A sorting drum for small screws needs a gear round its outside. The drum is a stainless tube, 130 mm outside with a 3 mm wall, turning at about 11 rpm.

The pinion is brass: module 1, 20 teeth, 20 degree pressure angle, 11 mm face. Its axis is 80.3 mm from the drum's, which includes 0.3 mm for run-out and swelling. The ratio is 7. If the drum jams, the motor can put 0.45 N m on the pinion.

The drum lies on rollers with a groove that the gear runs in and that locates the drum lengthwise. The groove is 20.2 mm wide and gives 7 mm of height above the drum's surface. The gear must not slip on the drum.

No grease is allowed, because it would reach the screws. Yearly need: 400.

Running dry against brass points to acetal. A ratio of 7 gives 140 teeth, 142 mm over the tips. The tips stand 6 mm above the drum, 1 mm less than the groove allows.

A jam puts 0.45 N m / 10 mm = 45 N on a tooth. With a 10 mm face that is about 10 MPa at the root, which acetal carries.

Screws can't go through the teeth, so a plain hub, also 10 mm long, sits beside them. Together they fill the 20.2 mm groove with 0.2 mm play. Four radial M3 screws pass through the hub into the drum's wall. The hub is 136 mm across, so low button heads stay below the tooth tips.

The bore is 130.2 mm, an easy fit on the tube. Under the teeth 3.65 mm of material remains. The ring is turned from acetal tube, hobbed, and then drilled. No mould is needed.

The model, in build123d:

```python
"""Gear ring."""

from math import acos, cos, pi, radians, sin, tan
from build123d import *

CLEAR = {3: 3.4, 4: 4.5, 5: 5.5}
DRUM_D = 130
MODULE = 1
RING_TEETH = 140
BACKLASH = 0.1
RING_HUB = 10
RING_FACE = 10
RING_HUB_D = 136
RING_SCREW_ANGLES = [90 * k - 15 for k in range(4)]
STANDING = (Align.CENTER, Align.CENTER, Align.MIN)
PZ = (0, 0, 1)


def at(point, way):
    """A place whose z axis points that way."""
    return Location(Plane(point, z_dir=way))


def boss(point, way, d, length, mode=Mode.ADD):
    with Locations(at(point, way)):
        Cylinder(d / 2, length, align=STANDING, mode=mode)


def bore(point, way, d, depth):
    boss(point, way, d, depth, Mode.SUBTRACT)


def involute_gear(teeth, plane):
    """A 20 degree spur gear with a tooth on the x axis."""
    pitch_r = MODULE * teeth / 2
    base_r, root_r, tip_r = pitch_r * cos(radians(20)), pitch_r - 1.25 * MODULE, pitch_r + MODULE
    unrolled = lambda r: tan(acos(min(base_r / r, 1))) - acos(min(base_r / r, 1))
    half = lambda r: (pi * MODULE - 2 * BACKLASH) / (4 * pitch_r) + unrolled(pitch_r) - unrolled(r)
    flank = lambda k, side, r: (r * cos(2 * pi * k / teeth + side * half(r)), r * sin(2 * pi * k / teeth + side * half(r)))
    start_r = max(base_r, root_r)
    radii = (start_r, (start_r + tip_r) / 2, tip_r)
    edges = []
    for k in range(teeth):
        edges += [Edge.make_three_point_arc(*(flank(k, side, r) for r in radii)) for side in (-1, 1)]
        edges += [Edge.make_line(flank(k, -1, tip_r), flank(k, 1, tip_r)), Edge.make_line(flank(k, 1, root_r), flank(k + 1, -1, root_r))]
        if start_r > root_r:
            edges += [Edge.make_line(flank(k, side, root_r), flank(k, side, start_r)) for side in (-1, 1)]
    return plane * Face(Wire(edges))


def radial(angle, r, z):
    return Vector(r * cos(radians(angle)), r * sin(radians(angle)), z)


with BuildPart() as ring:
    extrude(involute_gear(RING_TEETH, Plane.XY.offset(RING_HUB)), RING_FACE, dir=PZ)
    Cylinder(RING_HUB_D / 2, RING_HUB, align=STANDING)
    bore((0, 0, 0), PZ, DRUM_D + 0.2, RING_HUB + RING_FACE)
    for a in RING_SCREW_ANGLES:
        bore(radial(a, DRUM_D / 2 - 1, RING_HUB / 2), radial(a, 1, 0), CLEAR[3], 5)

result = ring.part
```
